In an exoskeleton's elbow, one M8 nut holds the forearm's bar on its axle. Two plastic prints, a plate and a pulley, sit between bar and nut. This part carries the nut's force past them.

- Datum: the bar's outer face. The prints fill the first 16 mm above it.
- The axle is 11 mm across, with two flats 9 mm apart, up to 13 mm above the datum, and M8 beyond.
- A washer of 16 mm outside and 8.4 mm bore lies on top, under the nut.
- The prints will be bored 0.2 mm over this part's outside, which must stay within the washer. They centre on it, and the pulley, 13 mm thick, presses it sideways with up to 800 N.
- The nut is tightened to 6 Nm, about 3.7 kN of clamp force, and must not loosen over years.
- 10 a year.

Plastic under 3.7 kN would creep and let the nut go slack, so the force needs a metal path. A sleeve 16 mm long, the same as the pile of prints, would be too short: if each print comes out 0.1 mm thick, the washer meets plastic 0.2 mm before it meets metal, and the nut can still go slack. So the sleeve is 16.2 mm long, and a pile that still stands above it is rubbed down, so that the nut comes to rest on metal.

The bore is 11.1 mm, a sliding fit on the 11 mm axle. With an outside of 14 mm the wall is 1.45 mm and the section 57 mm². The clamp force then gives 3,700 / 57 = 65 MPa, about a quarter of the yield of aluminium 6061-T6. Sideways, 800 N on 14 × 13 mm of print is only 4 MPa. The washer still overlaps the prints by almost 1 mm all round and keeps them from lifting by more than the 0.2 mm that the sleeve stands above them, or 0.4 mm if each print comes out 0.1 mm thin.

It is a plain ring, turned and parted off from bar. The two end faces matter most, since they must be square for the bar to sit true.

The part in CadQuery (millimetres):

```python
"""Hub sleeve."""

import cadquery as cq

BAR_T = 4
SHORT_BAR_Z = 3
AXLE_NECK = 11
HUB_SLEEVE_D = 14  # the nut clamps the bar and the bearings through it, and no print
HUB_SLEEVE_PROUD = 0.2  # above the prints, so that the washer meets metal though each print is 0.1 mm thick
PLATE_Z = 10
PULLEY_T = 13
SHORT_BAR_TOP = SHORT_BAR_Z + BAR_T
PULLEY_TOP = PLATE_Z + PULLEY_T
HUB_SLEEVE = (HUB_SLEEVE_D, AXLE_NECK + 0.1, PULLEY_TOP - SHORT_BAR_TOP + HUB_SLEEVE_PROUD)


def ring(outside, bore, length):
    return cq.Workplane("XY").circle(outside / 2).circle(bore / 2).extrude(length)


result = ring(*HUB_SLEEVE)
```
